The upper cover of a robot mower carries its controls and camera pod. 30,000 a year, in sun and rain. Datum: ground under the drive axle; x forward, z up, mm.

- Face: dome, top 243 at x −195, radii 755 along, 520 across.
- The shell lies 4.6 below it, from x −363 to 122, 89 to either side. It is open from x −251 to 95, at least 60 to either side.
- Four screw bosses, z 208.5: (−125, ±50), (−190, ±46).
- Hatch and stop paddle: lugs 8 wide at y ±38, on 3 x 16 pins at x −231.5, z 233 and x −105, z 219.5.
- Through the floor: paddle magnets, 9 across, at (−45, ±38); its 7 mm post at (−45, 0); a 16 mm knob stem at (−213, 0).
- Knob: 42 across, its pointer reaching 24 from the axis; nine settings over 300 degrees; detent plunger, 6 mm, at (−197, 0), 12 N.
- Keypad 40 x 70 at x −135, z 211.
- Pod: floor z 183, screws (52, ±36), (24, 0).
- Hatch, shut: feet at (−80, ±48), z 226; catch magnet 6 x 3 at (−92, 0), its underside at z 226.5.
- Leads with 9 mm plugs pass the floors: the keypad's at (−167, 12), the camera's at (58, 0).

The owner's controls meet in this piece, so it is one ASA injection moulding, which keeps its colour in the sun. The skin is 2.5 mm thick and ends 0.3 mm above the shell, so it never rocks on it.

Two wells drop through the shell's opening. The rear one has its floor at 211 mm, so its 2.5 mm plate rests on the four bosses and takes the keypad. The front one seats the pod at 183 mm.

Each hinge pin is held by a pair of forks, 0.6 mm clear of the lug. The pin snaps down through a 2.6 mm mouth; the front prong is stout and the rear one slit to give way. Ribs tie the hatch's forks to the well's wall.

A boss with a 5.92 mm bore grips the plunger. Nine ticks mark the cutting heights, and a raised block stops the knob. The floor's holes clear the moving posts and let rain drain.

The model, in build123d:

```python
"""Top panel."""

import functools
import math
from build123d import *

THIN = 2.5  # skin, and the wells' floors and walls
RIB = 1.8
SCREW_CLEAR = 4.6
MAGNET_D, MAGNET_H = 6, 3  # NdFeB N42
PANEL_LINE = [(-364, 0), (-362, 34), (-352, 64), (-326, 76), (-280, 82), (-222, 86), (-162, 88), (-113, 89), (-81, 89),
              (-44, 89), (0, 88), (37, 86), (66, 84), (89, 81), (105, 72), (116, 52), (121, 26), (123, 0)]
CROWN_X, CROWN_Z, CROWN_R_ALONG, CROWN_R_ACROSS = -195, 243, 755, 520  # the top panel's dome
PANEL_PROUD, PANEL_GAP, PANEL_LAND, PANEL_BEVEL = 4.6, 0.3, 1.6, 2.5
WELL_PLAN = [(-25.5, 62.5, 29), (-150, 63.5, 300), (-244, 58.4, 6)]
WELL_Z = 211  # floor of the well under the hatch
HINGE_X, HINGE_Z, HINGE_Y, HINGE_PIN, HINGE_PIN_L, HINGE_LUG, HINGE_FORK = -231.5, 233, 38, 3, 16, 8, 3
HATCH_FEET = [(-80, 48), (-80, -48)]
HATCH_FOOT_Z = 226
CATCH = (-92, 0)
PANEL_SCREWS = [(-125, 50), (-190, 46), (-190, -46), (-125, -50)]  # under the hatch
PADDLE_X = -45
PADDLE_POST = 7
PADDLE_HINGE_X = -105
PADDLE_HINGE_Z = 219.5
KEYPAD_LEAD = (-167, 12)
POD_SEAT_Z = 183
POD_WAIST_Z = 197
POD_EAVE_Z = 219
POD_FOOT = [(90, 0, 120), (84, 45, 14), (42, 48, 5), (30, 33, 5), (16, 31, 5)]
POD_WAIST = [(97, 0, 140), (92, 53, 11), (39, 55, 4), (28, 37, 4), (12, 35, 4)]
POD_EAVE = [(103, 0, 150), (98, 56, 11), (38, 56, 4), (27, 38, 4), (10, 36, 4)]
POD_SCREWS = [(52, 36), (52, -36), (24, 0)]
POD_LEAD = (58, 0)
LEAD_HOLE = 12
CUT = 45
CUT_LOW = 20
CUT_HIGH = 60
CUT_STEP = 5
CAM_X = -213
CAM_TURN = 300
KNOB_R = 21
KNOB_Z = WELL_Z
KNOB_STEM = 16
POINTER_HALF = 6
DETENT_R = 16
PLUNGER_Z = KNOB_Z - 0.1
PLUNGER_D = 6
PLUNGER_L = 7
PLUNGER_COLLAR = (6.5, 1)


def tan(degrees):
    return math.tan(math.radians(degrees))


def polar(radius, degrees, about=(0, 0)):
    return about[0] + radius * math.cos(math.radians(degrees)), about[1] + radius * math.sin(math.radians(degrees))


def pairs(points):
    """Each point and its mirror image on the right side."""
    return [(p[0], side * p[1], *p[2:]) for p in points for side in (1, -1)]


def both(half):
    """All corners of a symmetric plan, from those of its left half, front to rear."""
    return [*half, *((x, -y, r) for x, y, r in reversed(half) if y)]


def rect(length, width, radius, at=(0, 0)):
    return [(at[0] + sx * length / 2, at[1] + sy * width / 2, radius) for sx, sy in ((1, 1), (-1, 1), (-1, -1), (1, -1))]


def outline(corners, z=0, grow=0, slope=0):
    """A polygon with rounded corners (x, y, radius), anticlockwise and grown outward, in the plane that rises by slope along x from z."""
    stretch = math.hypot(1, slope)
    points, arcs, edges = [Vector(x * stretch, y) for x, y, _ in corners], [], []
    for k, corner in enumerate(points):
        come, go = (corner - points[k - 1]).normalized(), (points[(k + 1) % len(points)] - corner).normalized()
        turn = math.atan2(come.cross(go).Z, come.dot(go))
        corner = corner + Vector(come.Y + go.Y, -come.X - go.X) * (grow / (1 + come.dot(go)))
        radius = corners[k][2] and max(corners[k][2] + (grow if turn > 0 else -grow), 0.4)
        run = radius * abs(math.tan(turn / 2))
        arcs.append((corner - come * run, corner + (go - come).normalized() * (radius / math.cos(turn / 2) - radius), corner + go * run))
    for arc, following in zip(arcs, arcs[1:] + arcs[:1]):
        if (arc[0] - arc[2]).length > 1e-6:
            edges.append(Edge.make_three_point_arc(*arc))
        edges.append(Edge.make_line(arc[2], following[0]))
    return Wire(edges).transform_shape(Plane((0, 0, z), (1, 0, slope), (-slope, 0, 1)).reverse_transform)


def through(*outlines):
    return Solid.make_loft(outlines, ruled=True)


def tiers(corners, *rows):
    """A solid on one plan through rows of (z, grow) or (z, grow, slope)."""
    return through(*(outline(corners, *row) for row in rows))


def block(corners, z0, z1, draft=1.0, grow=0):
    """A solid on a plan at z0 that narrows toward z1 by its draft."""
    return tiers(corners, (z0, grow), (z1, grow - abs(z1 - z0) * tan(draft)))


def box(x0, x1, y0, y1, z0, z1):
    return Solid.make_box(x1 - x0, y1 - y0, z1 - z0, Plane((x0, y0, z0)))


def turned(section, at=(0, 0)):
    """A solid of revolution about an upright axis, from its section (radius, z)."""
    return Pos(*at) * Solid.revolve(Face(Wire.make_polygon([(r, 0, z) for r, z in section])), 360, Axis.Z)


def cone(d, z0, z1, at=(0, 0), draft=0.0):
    """An upright round, d across at z0, that narrows toward z1 by its draft."""
    return turned([(0, z0), (d / 2, z0), (d / 2 - abs(z1 - z0) * tan(draft), z1), (0, z1)], at)


def post(d, tip, root, at=(0, 0)):
    """A boss, d across at its tip, with draft."""
    return cone(d, tip, root, at, -0.7)


def pilot(d, mouth, end, at=(0, 0), lead=0.4, draft=0.0):
    """A cored hole, d across at its end, with a lead-in at its mouth."""
    way, r = math.copysign(lead, end - mouth), d / 2 + (abs(end - mouth) - lead) * tan(draft)
    return turned([(0, mouth), (r + lead, mouth), (r, mouth + way), (d / 2, end), (0, end)], at)


def rod(d, start, end):
    start, end = Vector(start), Vector(end)
    return Solid.make_cylinder(d / 2, (end - start).length, Plane(start, z_dir=end - start))


def rib(start, end, tip, root, thick=RIB):
    """An upright rib between two points of the plan, thick at its tip, with draft."""
    run = Vector(end) - Vector(start)
    place = Pos((Vector(start) + Vector(end)) / 2) * Rot(0, 0, math.degrees(math.atan2(run.Y, run.X)))
    return place * block(rect(run.length, thick, 0), tip, root, -0.6)


def cut(*tools):
    add(list(tools), mode=Mode.SUBTRACT)


def holes(points, d, z0, z1):
    cut(*(cone(d, z0, z1, at) for at in points))


def magnet_post(at, tip, root):
    return post(MAGNET_D + 2.8, tip, root, at)


def magnet_seat(at, tip, end):
    """The pocket of a glued magnet in a post's tip, and the core behind it."""
    return pilot(MAGNET_D + 0.1, tip, tip + math.copysign(MAGNET_H, end - tip), at, 0.3) + cone(MAGNET_D - 0.8, tip, end, at, 0.6)


def crown(x, y):
    return CROWN_Z - (x - CROWN_X) ** 2 / (2 * CROWN_R_ALONG) - y * y / (2 * CROWN_R_ACROSS)


@functools.cache
def under(depth):
    """All that lies more than depth under the top panel's dome."""
    xs, ys = (-390, -120, 150), (-120, 0, 120)
    lift_x, lift_y = (xs[1] - xs[0]) ** 2 / (2 * CROWN_R_ALONG), ys[2] ** 2 / (2 * CROWN_R_ACROSS)
    poles = [[(x, y, crown(x, y) - depth + lift_x * (x == xs[1]) + lift_y * (y == 0)) for y in ys] for x in xs]
    return Solid.extrude(Face.make_bezier_surface(poles), (0, 0, -150))


def smooth(line):
    """Points of the B-spline on a line's control points, two to a span."""
    poles = [Vector(p) for p in line]
    poles = [Vector(poles[1].X, -poles[1].Y, poles[1].Z), *poles, Vector(poles[-2].X, -poles[-2].Y, poles[-2].Z)]
    points = []
    for k in range(len(line)):
        points.append((poles[k] + poles[k + 1] * 4 + poles[k + 2]) / 6)
        if k < len(line) - 1:
            points.append((poles[k] + poles[k + 1] * 23 + poles[k + 2] * 23 + poles[k + 3]) / 48)
    return points


def ways(points):
    return [Vector(0, 1, 0), *((b - a).normalized() for a, b in zip(points, points[2:])), Vector(0, -1, 0)]


def ring(points):
    """The closed curve through the points of a left half and their mirror images."""
    ends = [Vector(0, points[1].Y, 0), Vector(0, -points[-2].Y, 0)]
    left = Edge.make_spline(points, ends, parameters=list(range(len(points))), scale=False)
    return Wire([left, left.mirror(Plane.XZ)])


def panel_edge(inset, depth):
    """The top panel's outline, set in, at a depth under the dome."""
    edge = smooth(PANEL_LINE)
    edge = [p + Vector(w.Y, -w.X) * inset for p, w in zip(edge, ways(edge))]
    return [Vector(p.X, p.Y, crown(p.X, p.Y) - depth) for p in edge]


@functools.cache
def panel_form(depth):
    """The top panel as a solid, depth under its face and inside its bevelled edge."""
    low, high = panel_edge(depth, PANEL_PROUD - PANEL_LAND), panel_edge(depth + PANEL_BEVEL * 1.5, (PANEL_LAND - PANEL_PROUD) / 2)
    return through(*map(ring, ([Vector(p.X, p.Y, 140) for p in low], low, high, [Vector(p.X, p.Y, 260) for p in high]))) & under(depth)


def pod_form(grow, *zs):
    """The pod's body as a solid between heights, grown from its outside."""
    plans = {POD_SEAT_Z: POD_FOOT, POD_WAIST_Z: POD_WAIST, POD_EAVE_Z: POD_EAVE}
    return through(*(outline(both(plan), z, grow) for plan, z in zip([*plans.values(), POD_EAVE], zs)))


def panel_wells(grow):
    """The wells for the hatch and the pod, grown from their inside."""
    return [tiers(both(WELL_PLAN), (WELL_Z - grow, grow - 0.3), (250, grow + 0.3)), pod_form(grow + 0.3, POD_SEAT_Z - grow, POD_WAIST_Z, POD_EAVE_Z + 6)]


def knob_angle(height):
    """The knob's turn, in degrees, from its place at CUT to that cutting height."""
    return (height - CUT) * CAM_TURN / (CUT_HIGH - CUT_LOW)


HEIGHTS = range(CUT_LOW, CUT_HIGH + 1, CUT_STEP)
POINTER = knob_angle((CUT_LOW + CUT_HIGH) / 2)  # the knob's pointer looks forward at half travel
KNOB_STOP_HALF = (360 - CAM_TURN) / 2 - POINTER_HALF
KNOB_STOP_PLAN = [(*polar(KNOB_R + out, share * KNOB_STOP_HALF), 0) for out, share in ((1, -1), (4, -1), (4, 0), (4, 1), (1, 1), (1, 0.5), (1, -0.5))]
PADDLE_MAGNETS = pairs([(PADDLE_X, HINGE_Y)])
HINGES = [(HINGE_X, HINGE_Z), (PADDLE_HINGE_X, PADDLE_HINGE_Z)]


def fork_y(y, way):
    return y + way * (HINGE_LUG / 2 + 0.6 + HINGE_FORK / 2)


def hinge_fork(x, y, z, way):
    """Holds one end of a hinge pin: a stout front prong, a slit rear one that lets the pin snap in, and an end post."""
    mid, top, root, end = fork_y(y, way), z + 1.4, WELL_Z - 1, HINGE_PIN_L / 2 + 0.2
    fork = rib((x - 3, mid), (x + 7, mid), top, root, HINGE_FORK) + rib((x + 1.6, mid), (x + 1.6, y + way * (end + 1.4)), top, root, 3.4)
    span, past = sorted((y, y + way * end)), sorted((y, y + way * (end + 3)))
    seat = rod(HINGE_PIN, (x, span[0], z), (x, span[1], z))
    return fork.cut(seat, box(x - 1.3, x + 1.3, *span, z, top), box(x - 1.5, x - 0.4, *past, z - 6, z))


floor = WELL_Z - THIN
with BuildPart() as panel:
    add(panel_form(0))
    cut(panel_form(THIN))
    cut(under(PANEL_PROUD - PANEL_GAP))
    add([well & under(1) for well in panel_wells(THIN)])
    cut(*panel_wells(0))
    add(magnet_post(CATCH, HATCH_FOOT_Z, WELL_Z - 1))
    cut(magnet_seat(CATCH, HATCH_FOOT_Z, WELL_Z))
    add([rib((x - 4, y), (x + 4, y), HATCH_FOOT_Z, WELL_Z - 1, 2) for x, y in HATCH_FEET])
    forks = [(y, way) for y in (HINGE_Y, -HINGE_Y) for way in (1, -1)]
    add([hinge_fork(x, y, z, way) for x, z in HINGES for y, way in forks])
    add([rib((WELL_PLAN[-1][0] - 1, fork_y(*fork)), (HINGE_X, fork_y(*fork)), HINGE_Z - 14, WELL_Z - 1, HINGE_FORK - 0.6) for fork in forks])  # tie the hatch's forks to the wall
    add(post(PLUNGER_D + 4, PLUNGER_Z - PLUNGER_L - 1.8, floor + 1, (CAM_X + DETENT_R, 0)))
    add(Pos(CAM_X, 0) * Rot(0, 0, 180) * block(KNOB_STOP_PLAN, WELL_Z + 4, WELL_Z - 1, -1))
    cut(*(Pos(CAM_X, 0) * Rot(0, 0, POINTER - knob_angle(h)) * box(KNOB_R + 2, KNOB_R + 6, -0.6, 0.6, WELL_Z - 0.4, WELL_Z + 1) for h in HEIGHTS))  # ticks of the cutting height
    holes(PADDLE_MAGNETS, MAGNET_D + 5.5, floor, WELL_Z)
    holes([(PADDLE_X, 0)], PADDLE_POST + 2, floor, WELL_Z)
    holes([(CAM_X, 0)], KNOB_STEM + 0.5, floor, WELL_Z)
    seat, plunger = PLUNGER_Z - PLUNGER_COLLAR[1], (CAM_X + DETENT_R, 0)
    cut(cone(PLUNGER_COLLAR[0] + 0.3, seat, WELL_Z, plunger), pilot(PLUNGER_D - 0.08, seat, PLUNGER_Z - PLUNGER_L - 0.3, plunger, 0.1))
    holes(PANEL_SCREWS, SCREW_CLEAR, floor, WELL_Z)
    holes([KEYPAD_LEAD], 13, floor, WELL_Z)  # the leads' holes pass their plugs, and drain the wells
    holes(POD_SCREWS, SCREW_CLEAR, POD_SEAT_Z - THIN, POD_SEAT_Z)
    holes([POD_LEAD], LEAD_HOLE + 4, POD_SEAT_Z - THIN, POD_SEAT_Z)

result = panel.part
```
